In a robot vacuum's dust bin the air rises through three stacked filters and leaves at the side. This part holds the filters and lifts out by hand for cleaning. It sits in a pocket 44.2 long (X) that widens from 116.4 at the front to 124.8 at the rear, on a ledge 0.9 wide, 18.5 below the bin's rim. A flat lid closes at the rim and must press a 2 mm foam gasket on this part by about 0.6. The air outlet is in the right wall, 26 wide, from 8 below the rim upward, centred 17 behind the bin's front face. The stack is a mesh of 0.3, a sponge of 3 and a pleated filter of 5.5, which measures 39.6 x 112 and seals in the frame by its foam edge. The suction is 5 kPa; dust must not get round the filters, and the part is washed now and then. 100,000 a year.

The frame parts dirty air from clean, so it has to fill the pocket, carry the filters and seal against the lid and the ledge. ABS can be washed and holds its size, and the shape draws straight up and down.

It follows the pocket with 0.2 of play and stands on the ledge on a strip of foam. It is 17.1 high, which leaves 1.4 under the lid for the 2 mm gasket, squeezed by 0.6.

Without the strip, dust would get round the filters. The gap round the frame opens into the outlet at the notch, and only a bare seat on the ledge, 0.7 wide, would shut it off from the dirty air. With clogged filters, 5 kPa on the frame's 53 cm² lifts it off such a seat with 26 N. So a strip of 2 mm closed-cell foam, 3 wide, is glued under the frame's edge all round; its outer 0.7 bears on the ledge. The bin's designer is asked to put the ledge 1 lower, at 19.5 below the rim, to make room for it. Squeezed to about 1, the strip still touches the ledge when the frame lifts.

The lower part is a bay of 39.6 x 112, 9 deep, for 8.8 of filters. Its floor is 1.5 thick with three openings of 33 x 32. The 3 mm bars between them support the mesh and still leave about 31 cm² open.

The bay is straight but the pocket widens, so the sides beside it grow from about 2 thick at the front to 6 at the rear. Solid, they would sink in ABS and warp the frame. So each is hollowed from above, 24 long, 0.8 to 3.1 wide and 9 deep, which leaves walls of 1.2 to 1.6 along it and up to 2.7 behind its rear end. In front of the hollow the side stays solid, up to 3.6 thick; the little that it sinks there is taken up by the play outside and the filter's foam edge inside.

In the frame only its foam edge holds the pleated filter down, and when it clogs, 5 kPa on its 44 cm² lifts it with 22 N. So the lid's designer is asked for a rib along the middle of the filter, 1.2 thick, 100 long and 8 deep, which ends 0.2 above it and stops it.

Above the filters the walls thin to 1.4 and form a collecting room 6.6 high. A notch 24 wide in the right wall lets the air out to the bin's outlet; its sill lies 8 below the rim, just above the filters.

The frame sits below the rim and its smooth walls give no grip. So two tabs of polyester ribbon, 10 wide with 15 free, are glued inside the front and rear walls, opposite each other in the middle; they lift it out, and fold down under the lid, short of its rib.

The program builds the bare frame. The foam strip and the ribbon tabs are glued on; the lower ledge and the rib belong to the bin and its lid, and the frame needs both.

The part in FreeCAD (millimetres):

```python
"""Filter frame, where it sits in the robot: X forward, Y left, Z up from the floor. The bin's front face is at X = -63, its rim at Z = 61.5."""

import FreeCAD as App
import Part
from FreeCAD import Vector
from math import atan2, degrees, radians, sin, tan

WALL = 2
DRAFT = 0.6
BIN_FRONT = -63
BIN_STEP = -108.5
BIN_NOSE = 60
BIN_WAIST = 64
BIN_RIM = 61.5
FRAME_Z = 43  # 1 above the bin's ledge once that is lowered, on the squeezed foam strip
AIR_X = -80
AIR_WIDE = 26
AIR_Z = 53.5


def outline(points, z, r=0, inset=0):
    """The convex polygon at level z, its corners rounded by r, then all of it moved inwards by the inset."""
    corners = [Vector(x, y, z) for x, y in points]
    count = len(corners)
    arcs, ends = [], []
    for i, p in enumerate(corners):
        u = (corners[i - 1] - p).normalize()
        v = (corners[(i + 1) % count] - p).normalize()
        angle = u.getAngle(v)
        tip = p + (u + v) * (inset / sin(angle))
        if r:
            reach = (r - inset) / tan(angle / 2)
            centre = p + (u + v) * (r / sin(angle))
            middle = centre - (u + v).normalize() * (r - inset)
            first, last = tip + u * reach, tip + v * reach
            arcs.append(Part.Arc(first, middle, last).toShape())
            ends.append((first, last))
        else:
            ends.append((tip, tip))
    edges = []
    for i in range(count):
        if r:
            edges.append(arcs[i])
        edges.append(Part.LineSegment(ends[i][1], ends[(i + 1) % count][0]).toShape())
    return Part.Wire(edges)


def rect(x0, x1, y0, y1):
    return [(x0, y0), (x1, y0), (x1, y1), (x0, y1)]


def oblong(long, wide, x=0, y=0):
    return rect(x - long / 2, x + long / 2, y - wide / 2, y + wide / 2)


def sided(points, side):
    return [(x, side * y) for x, y in points]


def prism(points, start, end, r=0, draft=DRAFT):
    """The outline extruded from one level to the other, narrowing by the draft on its way."""
    inset = abs(end - start) * tan(radians(draft))
    return Part.makeLoft([outline(points, start, r), outline(points, end, r, inset)], True, True)


SIDE_TAPER = degrees(atan2(BIN_WAIST - BIN_NOSE, BIN_FRONT - BIN_STEP))
AIR_Y = -BIN_NOSE - (BIN_FRONT - AIR_X) * tan(radians(SIDE_TAPER))


def dust_plan(inset):
    half = [(BIN_FRONT - inset, BIN_NOSE - inset), (BIN_STEP - 2.3 + inset, BIN_WAIST + 0.2 - inset)]
    return half + sided(half, -1)[::-1]


def air_notch():
    return oblong(AIR_WIDE - 2, 10, x=AIR_X - 1, y=AIR_Y + 1)


FRAME_TOP, FILTER_BAY, FILTER_PLAN = BIN_RIM - 1.4, 35, (BIN_STEP + 1.8, BIN_FRONT - 4.1, 4 - BIN_NOSE, BIN_NOSE - 4)
HOLLOW = [(BIN_FRONT - 19, BIN_NOSE - 2.8), (BIN_FRONT - 19, BIN_NOSE - 2), (BIN_STEP + 2.5, BIN_WAIST - 3.7), (BIN_STEP + 2.5, BIN_NOSE - 2.8)]

frame = prism(dust_plan(WALL), FRAME_TOP, FRAME_Z, r=5 - WALL)
frame = frame.cut(prism(dust_plan(WALL + 1.4), FRAME_TOP, AIR_Z, r=5 - WALL - 1.4))  # the ribbon tabs are glued to its front and rear walls
frame = frame.cut(prism(rect(*FILTER_PLAN), AIR_Z, FRAME_Z + 1.5, r=2))
for side in (1, -1):  # keeps the thick sides beside the bay from sinking
    frame = frame.cut(prism(sided(HOLLOW, side), AIR_Z, FRAME_Z + 1.5))
for k in (-1, 0, 1):
    window = oblong(33, FILTER_BAY - 3, (BIN_FRONT + BIN_STEP - 2.3) / 2, k * FILTER_BAY)
    frame = frame.cut(prism(window, FRAME_Z + 2, FRAME_Z - 1, r=2))
frame = frame.cut(prism(air_notch(), FRAME_TOP + 1, AIR_Z))

result = frame.removeSplitter()
Part.show(result)
```
